The outer side plates of an underwater track are 20 mm HDPE, and their long lower edge is easily pushed out of line by knocks. I need something on the inside to hold it straight.

The plate has a row of 6.5 mm holes, 38 above its lower edge, at 0, 140, 280 and 340 mm. M5 × 25 button screws come through them from outside, and nobody can reach a nut behind. Inside, wheels turn 10 mm from the plate. A wheel boss that nearly touches the plate comes down to 26 mm above the row, at 212 along. The belt runs 34 mm below the row. Permanent sea water. 80 pieces a year.

A flat strip of 316, 4 mm thick, is enough. Steel is roughly 190 times as stiff as HDPE, so even at a fifth of the plate's thickness it is 190 / 125 = 1.5 times as stiff as the band of plate that it covers, before the screws make the two work together.

Four millimetres leaves 6 to the turning wheels. The 24 mm width reaches 12 above the row, 14 short of the wheel boss, and stays 22 clear of the belt.

Since no nut can be held behind, the strip is its own nut: its four holes are tapped M5. The 25 mm screws pass 20 of plate and the full 4 of thread. The strip is laser cut, 364 long with 12 beyond each end hole, and its corners are rounded to 4.

The model, in CadQuery:

```python
"""Edge strip. The row of holes is y = 0; x counts from the middle of the side plate, so the row's first hole is at x = 70."""

import cadquery as cq

STRIP_SCREW_U = (70, 210, 350, 410)
STRIP_H, STRIP_T = 24, 4  # two strips stiffen each outer plate's lower edge from inside

first, last = STRIP_SCREW_U[0], STRIP_SCREW_U[-1]

result = (
    cq.Workplane("XY")
    .center((first + last) / 2, 0)
    .rect(last - first + STRIP_H, STRIP_H)
    .extrude(STRIP_T)
    .edges("|Z")
    .fillet(4)
    .faces(">Z")
    .workplane(origin=(0, 0, STRIP_T))
    .pushPoints([(u, 0) for u in STRIP_SCREW_U])
    .hole(5)
)
```
